- Joins two folding propeller blades to a drone's motor. 600 a year.
- Datum: the rotor's axis; z up from the motor's cap.
- Motor: a centring spigot of 11.96 mm stands 3 mm high. Four M4 threads lie below the cap, on a 20 x 20 mm square.
- Blade pivots at x = ±35. On each, from below: a wave spring 21 x 17 mm, 1.6 high when fitted; a washer of 26 mm from z = 10.2; the blade's eye, 32 mm across, from z = 11.2 to 23.2; another washer.
- A top plate lies on these at z = 24.2 and shares the blades' pull.
- An M6 bolt clamps the plate and an 11.96 mm pivot bush down onto the hub, solid, so that the blade still swings.
- Loads at 4,000 rpm: 3.44 kN outward at each pivot; 95 N of lift a blade; 11 N·m of torque.
- Rain, grit, vibration.

Half of each blade's pull, 1.72 kN, comes into the hub at the top of its pivot boss. The thinnest place is the 30 x 5 mm web between boss and middle. If the pull acts 7 mm above the web's centre, bending gives 1,720 × 7 / 125 = 96 MPa and tension 11 more. 7075 yields at about 500, which leaves ample room for the bending that the blade's lift adds, so 5 mm is enough.

I mill it from a block in two set-ups. The outline is a plain slot shape, 100 mm long. Each boss is 26 mm across and 9.5 high, which gives the M6 bolt over 8 mm of thread. Its top has a 12 mm seat, 1.2 deep, that locates the bush so the bolt isn't sheared, and a ring groove 0.9 deep that keeps the spring centred.

A 12 mm bore underneath fits the motor's spigot. Between the four screws a block, 26 x 12 mm, rises to 0.2 mm under the top plate and would back it if it sagged.

CAD program (build123d, mm):

```python
"""Prop hub."""

from typing import NamedTuple
from build123d import *

INCH = 25.4
UP, DOWN = (0, 0, 1), (0, 0, -1)
SIDES = (1, -1)
PITCH = {2.5: 0.45, 3: 0.5, 4: 0.7, 5: 0.8, 6: 1.0}  # ISO metric coarse
CLEAR = {2.2: 2.5, 2.5: 2.9, 3: 3.4, 4: 4.5, 5: 5.5, 6: 6.6}  # clearance holes, ISO 273 medium


class Bore(NamedTuple):
    """A drilled hole. With a thread's length, d is the thread's size; ream marks a reamed hole, lead_in is the chamfer at its mouth."""

    at: tuple
    along: tuple
    d: float
    depth: float
    thread: float = 0
    ream: bool = False
    lead_in: float = 0


def tapped(at, along, size, thread, blind=True):
    return Bore(at, along, size, thread + 3 * PITCH[size] * blind, thread)


def corners(x, y):
    return [(x, y), (-x, y), (-x, -y), (x, -y)]


SHAFT_D = 12
HUB_SCREWS = corners(10, 10)
SHAFT_PILOT = 3
PIVOT_X, PIVOT_D = 35, 12
HUB_W, HUB_T, HUB_BOSS_D, HUB_BOSS_H, HUB_BLOCK = 30, 5, 26, 9.5, (26, 12)
EYE_T = 12
SHIM_T = 1
SPRING_GAP, BUSH_SEAT = 0.7, 1.2  # a wave spring sets each blade's friction; the bolt clamps plate, bush and hub solid
SHIM_Z = (HUB_BOSS_H + SPRING_GAP, HUB_BOSS_H + SPRING_GAP + SHIM_T + EYE_T)
SPRING_R = 9.5
SPRING_H = 1.6
SPRING_GROOVE = 3 / 32 * INCH
SPRING_Z = SHIM_Z[0] - SPRING_H
STRAP_Z = SHIM_Z[1] + SHIM_T
HUB_BORES = [*(Bore((x, y, HUB_T), DOWN, CLEAR[4], HUB_T) for x, y in HUB_SCREWS), *(tapped((side * PIVOT_X, 0, HUB_BOSS_H), DOWN, 6, HUB_BOSS_H, False) for side in SIDES)]
HUB_SEATS, STRAP_SEATS = ([Bore((side * PIVOT_X, 0, z), along, PIVOT_D, BUSH_SEAT) for side in SIDES] for z, along in ((HUB_BOSS_H, DOWN), (0, UP)))
FLOOR = (Align.CENTER, Align.CENTER, Align.MIN)
CUT = Mode.SUBTRACT


def rod(at, along, d, length, mode=Mode.ADD):
    with Locations(Plane(at, z_dir=along)):
        Cylinder(d / 2, length, align=FLOOR, mode=mode)


def drill(bores):
    """Holes of one size are cut as one pattern."""
    for d, depth, thread in dict.fromkeys((bore.d, bore.depth, bore.thread) for bore in bores):
        with Locations(*(Plane(bore.at, z_dir=bore.along) for bore in bores if (bore.d, bore.depth, bore.thread) == (d, depth, thread))):
            if thread:
                Cylinder(d / 2, thread, align=FLOOR, mode=CUT)
            if depth > thread:
                Cylinder((d - (PITCH[d] if thread else 0)) / 2, depth, align=FLOOR, mode=CUT)
    for bore in bores:
        if bore.lead_in:
            with Locations(Plane(bore.at, z_dir=bore.along)):
                Cone(bore.d / 2 + bore.lead_in, bore.d / 2, bore.lead_in, align=FLOOR, mode=CUT)


def rounded(width, length, radius, at=(0, 0, 0)):
    with BuildSketch(Plane(at)) as sketch:
        RectangleRounded(width, length, radius)
    return sketch.sketch


def tube_section(d, wall, plane):
    with BuildSketch(plane) as sketch:
        Circle(d / 2)
        Circle(d / 2 - wall, mode=CUT)
    return sketch.sketch


with BuildPart() as hub:
    with BuildSketch():
        SlotCenterToCenter(2 * PIVOT_X, HUB_W)
    extrude(amount=HUB_T)
    for side in SIDES:
        rod((side * PIVOT_X, 0, 0), UP, HUB_BOSS_D, HUB_BOSS_H)
        extrude(tube_section(2 * SPRING_R + SPRING_GROOVE, SPRING_GROOVE, Plane((side * PIVOT_X, 0, SPRING_Z))), HUB_BOSS_H - SPRING_Z, mode=CUT)
    extrude(rounded(*HUB_BLOCK, 3), STRAP_Z - 0.2)
    rod((0, 0, 0), UP, SHAFT_D, SHAFT_PILOT + 0.5, CUT)
    drill(HUB_BORES + HUB_SEATS)

result = hub.part
```
